- Holds the focusing lens of a laser cutting head, and is shifted sideways to centre the beam in the nozzle.
- Lens: 50 diameter, 6 thick at its edge, flat side down. A ring M52 x 1, 5 high, clamps it.
- Datum: floor of the housing's bore; z up. The lens's flat side lies at z 6.
- Bore: 65 diameter. A flat ceiling closes it at z 60.
- Needed shift: 1.5 each way.
- Two cone-pointed screws push from one side at z 35, a spring plunger of up to 53 N from the other.
- The cell must slide, but not tip by more than 3 mrad.
- Clean, dry space; no loose particles.
- Quantity: 100 a year.

Everything here is round, so it is turned. Outside, lens seat and thread come from one chucking, which keeps the lens true to the surface that the screws push on.

The outside is 62, which gives 1.5 all round in the 65 bore. The cell is 59.85 high, nearly the full room of 60. Floor and ceiling then guide it: with 0.15 of play over 62 mm it can tip by 2.4 mrad. The limit of 3 mrad is reached at 0.186 of play, so the height must be held to 59.85 +0.05/0 and the bore's depth to 60 ±0.03: the play then stays between 0.07 and 0.18, and the tip within 2.9 mrad.

The lens rests on a shoulder with a 46 mm opening, in a seat of 50.1. Above it the M52 x 1 thread runs to the top, so the ring can be screwed straight in. The wall there is 5 mm, stiff enough for the plunger.

Brass C360 cuts a clean fine thread, and the ring doesn't gall in it or shed particles over the lens. A small chamfer at the foot helps the cell slide.

CAD program (OpenSCAD, mm):

```openscad
// Centring cell. Floats between the bore's floor and ceiling; the plunger keeps it on the cones of two screws, which centre the beam in the nozzle.

$fn = 180;

focus_block_z = [190, 270];
lens_d = 50;
lens_thread = 52;
focus_lens_z = 216;
cell_d = 62;
lens_seat = 6;

// A half section of [diameter, z], revolved about z.
module turned(profile) {
    rotate_extrude()
        polygon([for (p = profile) [p[0] / 2, p[1]]]);
}

// The lens lies on a shoulder at z = 0, under its retaining ring. The bore's floor, the brief's datum, is at z = -6 here.
module cell(height) {
    low = -lens_seat;
    top = height - lens_seat;
    turned([
        [lens_d - 4, low],
        [cell_d - 1, low],
        [cell_d, low + 0.5],
        [cell_d, top],
        [lens_thread, top],
        [lens_thread, 3],
        [lens_d + 0.1, 3],
        [lens_d + 0.1, 0],
        [lens_d - 4, 0]
    ]);
}

cell(focus_block_z[1] - focus_lens_z + lens_seat - 0.15);
```
